Design the tray that carries an autopilot on top of four vibration-damping balls; one is wanted each year. Take as datum the centre of the plane through the balls' lower seats, at x ±28.5, y ±55. The balls' axes lean 15° inward across x, and their upper seats are 7.5 mm along those axes. Each buttons into a 6.5 mm hole in a 2 mm wall. The autopilot measures 50 mm in x, 82 in y and 16 in height, weighs 38 g, has 6 mm corner radii and sits on an 8 mm foam pad, glued to it and to the tray. It must not creep or turn on the foam. For that there are four silicone ball buffers, 11 mm across, with centres 4 mm above their seats; each has a 4 mm stem for a 2 mm wall and a 5.4 mm barb.

Foam gives way slowly, so the autopilot's corners need something to lean on. I put the buffers on the tray itself, so that they float with the autopilot and pass on to it only the vibration that the damping balls let through.

Each buffer stands on a hollow lug, 9 mm across and 8 mm tall, parallel to the nearest damping ball and 10 mm nearer the middle in y. Its ball then presses the autopilot's corner by about half a millimetre. The lug's 2 mm top takes the stem, and a 6 mm bore below leaves room for the barb.

The deck is a 2 mm plate, 30 x 78 mm, with a 12 x 44 mm window to save weight. Four arms dip slightly from the deck to 12 mm ears set square to the balls. Tilted ears and lugs on one thin plate suit sintered PA12, built flat.

The model, in CadQuery:

```python
"""Cradle plate."""

import math

import cadquery as cq

DAMPER_AT, DAMPER_LEAN, MOUNT_H = (28.5, 55), 15, 17
DAMPER_H = 7.5
DAMPER_NECK = 6.5
CORNERS = [(sx, sy) for sx in (-1, 1) for sy in (-1, 1)]
DAMPERS = [
    cq.Location((sx * DAMPER_AT[0], sy * DAMPER_AT[1], 0), (0, 1, 0), -sx * DAMPER_LEAN)
    for sx, sy in CORNERS
]
EAR_D, EAR_T, EAR_KNEE = 12, 2, 6.5
CRADLE_DECK = (30, 78)
CRADLE_ARM_ROOT = (8, 18)
CRADLE_WINDOW = (12, 44)
BUFFER_SEAT = 15.5
BUFFER_IN = 10
BUFFER_STEM, BUFFER_BARB, BUFFER_LUG = 4, 5.4, 9
BUFFERS = [
    damper * cq.Location((0, -sy * BUFFER_IN, BUFFER_SEAT))
    for damper, (_, sy) in zip(DAMPERS, CORNERS)
]


def on_ear(out, up):
    """x and z of a point outward of a damper's axis, and up that axis from its lower seat."""
    lean = math.radians(DAMPER_LEAN)
    return (
        DAMPER_AT[0] + out * math.cos(lean) - up * math.sin(lean),
        out * math.sin(lean) + up * math.cos(lean),
    )


def winged_deck(deck, arm_root, ear_up, section):
    """A deck with an arm and a leaning ear for each damper. section: x and z of its half at positive x."""
    ear = (on_ear(0, ear_up)[0], DAMPER_AT[1])
    outline = cq.Workplane("XY").rect(*deck).extrude(MOUNT_H, both=True).edges("|Z").fillet(3)
    dx, dy = ear[0] - arm_root[0], ear[1] - arm_root[1]
    for sx, sy in CORNERS:
        arm = (
            cq.Workplane("XY")
            .center(sx * (arm_root[0] + ear[0]) / 2, sy * (arm_root[1] + ear[1]) / 2)
            .slot2D(math.hypot(dx, dy) + EAR_D, EAR_D, math.degrees(math.atan2(sy * dy, sx * dx)))
            .extrude(MOUNT_H, both=True)
        )
        outline = outline.union(arm)
    plate = (
        cq.Workplane("XZ")
        .polyline([*section, *[(-x, z) for x, z in section[::-1]]])
        .close()
        .extrude(DAMPER_AT[1] + EAR_D, both=True)
        .intersect(outline)
    )
    neck = cq.Workplane("XY", origin=(0, 0, ear_up)).circle(DAMPER_NECK / 2).extrude(EAR_T, both=True)
    for damper in DAMPERS:
        plate = plate.cut(neck.val().moved(damper))
    return plate


half, top = CRADLE_DECK[0] / 2, DAMPER_H + EAR_T
section = (
    (half + 0.5, top),
    on_ear(-EAR_KNEE, top),
    on_ear(EAR_D, top),
    on_ear(EAR_D, DAMPER_H),
    on_ear(-EAR_KNEE - 0.5, DAMPER_H),
    (half - 0.5, DAMPER_H),
)
window = cq.Workplane("XY").rect(*CRADLE_WINDOW).extrude(2 * top).edges("|Z").fillet(3)
cradle = winged_deck(CRADLE_DECK, CRADLE_ARM_ROOT, top - EAR_T / 2, section).cut(window)

# a hollow lug for each buffer's stem and barb
lug = cq.Workplane("XY").circle(BUFFER_LUG / 2).extrude(-(BUFFER_SEAT - DAMPER_H))
stem = cq.Workplane("XY").circle(BUFFER_STEM / 2).extrude(-EAR_T)
barb = cq.Workplane("XY", origin=(0, 0, -EAR_T)).circle(BUFFER_BARB / 2 + 0.3).extrude(-DAMPER_H)
bore = stem.union(barb)
for buffer in BUFFERS:
    cradle = cradle.union(lug.val().moved(buffer)).cut(bore.val().moved(buffer))

result = cradle
```
